Under a travelling air cylinder runs a fixed slotted rail. This part is the rear guide between them. Datum: the cylinder's flat underside and its rear end.

- Cylinder: channel 14 mm wide and 3 mm deep along the middle. M3 threads, 6.1 mm deep, lie 10 and 32 mm ahead of the rear end, 10.5 mm either side.
- Rail: top face 9 mm below the underside. Slot mouth 5.5 mm, lips 2 mm thick, 13 mm wide beneath them down to 4.5 mm depth.
- Behind the cylinder, other parts hang level with its underside. They move separately and must not be touched. The next guide begins 18 mm behind.
- The front guide is far ahead, so this one should bear as far back as possible.
- Load: 100 N lifting off the rail, also sideways guidance with 0.1 mm play, 70 mm travel, 0.3 m/s, dry, 45 °C.
- 300 a year.

Dry running on aluminium at low load suits acetal, milled from plate. A keyseat cutter undercuts the T-key.

The bar is seated over 36 mm, with a 13.96 mm tongue in the cylinder's channel that locates it. Its tail runs on to 16.5 mm behind the cylinder and carries the 20 mm long key there. The tail's upper side is relieved by 0.4 mm, so it never rubs on the parts above.

The key's neck is 5.4 mm wide and 2.1 mm high, which leaves 0.1 mm of play both ways. Its 10 mm head hooks under the lips: 100 N on 4.5 × 20 mm is 1.1 MPa. Tapered ends help it enter the slot. A 12 mm rib stiffens the tail. With 16.5 mm from the last screws to the key's middle, the rib alone sees 1,650/(12 × 8.55²/6) = 11 MPa.

Four flanged M3 screws clamp 4.7 mm of acetal. At 0.25 N·m their flanges press it with under 15 MPa.

CAD program (build123d, mm):

```python
"""Slide bar, upside down: the cylinder's underside is z = 0, its rear end is x = 21, and the tail runs toward +x."""

import math
from build123d import *

CLEAR = {3: 3.4, 4: 4.5, 5: 5.5, 6: 6.6, 8: 9}  # ISO 273, medium
LEAD = 0.5  # lead-in at the key's ends
SIDE = 45  # across the cylinder
CHANNEL_W = 14
PROFILE_SIDE = 25
PROFILE_DROP = 44
SLOT_MOUTH, SLOT_LIP = 5.5, 2
SLIDE_PLAY = 0.1  # the bar is milled to suit the rail's extrusion run
SLIDE_RELIEF = 0.4  # where the bar must not bear
BAR_SEAT, BAR_TAIL, BAR_W, BAR_CORNER = 36, 19.5, 29, 1.5  # its tail runs on under the parts behind the cylinder
BAR_RIB_W = 12
BAR_KEY_L = 20
SLIDE_H = PROFILE_DROP - PROFILE_SIDE / 2 - SIDE / 2 - SLIDE_PLAY / 2
TONGUE_W, TONGUE_H = CHANNEL_W - 0.04, 1.5  # locates the bar in the cylinder's channel
KEY_NECK_W, KEY_NECK_H = SLOT_MOUTH - SLIDE_PLAY, SLOT_LIP + SLIDE_PLAY
KEY_HEAD_W, KEY_HEAD_H, KEY_LEAD = 10, 2, 2
SLIDE_SCREW, SLIDE_SCREW_X, SLIDE_SCREW_Y = 3, 11, 10.5  # flanged heads, which keep the acetal under 15 MPa
SLIDE_SINK_D = 7.5
SLIDE_GRIP = 4.7
SLIDE_SCREWS = [(i * SLIDE_SCREW_X, j * SLIDE_SCREW_Y) for i in (-1, 1) for j in (-1, 1)]
HIGH = (Align.CENTER, Align.CENTER, Align.MAX)


def outline(corners):
    """A face through corners (x, y) or (x, y, radius)."""
    with BuildSketch() as sketch:
        Polygon(*[c[:2] for c in corners], align=None)
        for radius in {c[2] for c in corners if len(c) > 2}:
            spots = [c[:2] for c in corners if c[2:] == (radius,)]
            fillet([v for v in sketch.vertices() if any(math.dist((v.X, v.Y), p) < 1e-5 for p in spots)], radius)
    return sketch.sketch


def oblong(x0, x1, y0, y1, radius=0, corner=0):
    """The corners of a rectangle: sharp, rounded, or cut off by corner."""
    if corner:
        return [(x0 + corner, y0), (x1 - corner, y0), (x1, y0 + corner), (x1, y1 - corner),
                (x1 - corner, y1), (x0 + corner, y1), (x0, y1 - corner), (x0, y0 + corner)]
    return [(x, y, radius) if radius else (x, y) for x, y in ((x0, y0), (x1, y0), (x1, y1), (x0, y1))]


def mirrored_y(corners):
    return [(x, -y, *r) for x, y, *r in reversed(corners)]


def top(z, points=((0, 0),)):
    """Places for holes in a face at z that looks up."""
    return [Location((x, y, z)) for x, y in points]


BAR_END = BAR_SEAT / 2 + BAR_TAIL
BAR = oblong(-BAR_SEAT / 2, BAR_END, -BAR_W / 2, BAR_W / 2, corner=BAR_CORNER)
BAR_KEY = (BAR_END - BAR_KEY_L, BAR_END)


def key_head(x0, x1):
    return oblong(x0, x1, -KEY_HEAD_W / 2, KEY_HEAD_W / 2, corner=2 * LEAD)


def key_flank(x0, x1):
    """One flank of a key's neck, with a lead-in at each end."""
    y = KEY_NECK_W / 2
    return [(x0, y - LEAD), (x0 + KEY_LEAD, y), (x1 - KEY_LEAD, y), (x1, y - LEAD)]


base = BAR
key = BAR_KEY
seat = BAR_SEAT
rib = BAR_RIB_W

with BuildPart() as part:
    extrude(outline(base), SLIDE_GRIP if rib else SLIDE_H)
    Box(seat, TONGUE_W, TONGUE_H, align=HIGH)
    if rib:
        extrude(outline(oblong(-seat / 2, key[0], -rib / 2, rib / 2)), SLIDE_H - SLIDE_RELIEF)
        extrude(outline(oblong(*key, -rib / 2, rib / 2)), SLIDE_H)
        extrude(outline(oblong(seat / 2, key[1], -BAR_W, BAR_W)), SLIDE_RELIEF, mode=Mode.SUBTRACT)
    with BuildSketch(Plane.XY.offset(SLIDE_H)):
        add(outline(mirrored_y(key_flank(*key))[::-1] + key_flank(*key)[::-1]))
    extrude(amount=KEY_NECK_H)
    with BuildSketch(Plane.XY.offset(SLIDE_H + KEY_NECK_H)):
        add(outline(key_head(*key)))
    extrude(amount=KEY_HEAD_H)
    with Locations(*top(SLIDE_H, SLIDE_SCREWS)):
        CounterBoreHole(CLEAR[SLIDE_SCREW] / 2, SLIDE_SINK_D / 2, SLIDE_H - SLIDE_GRIP)

result = part.part
```
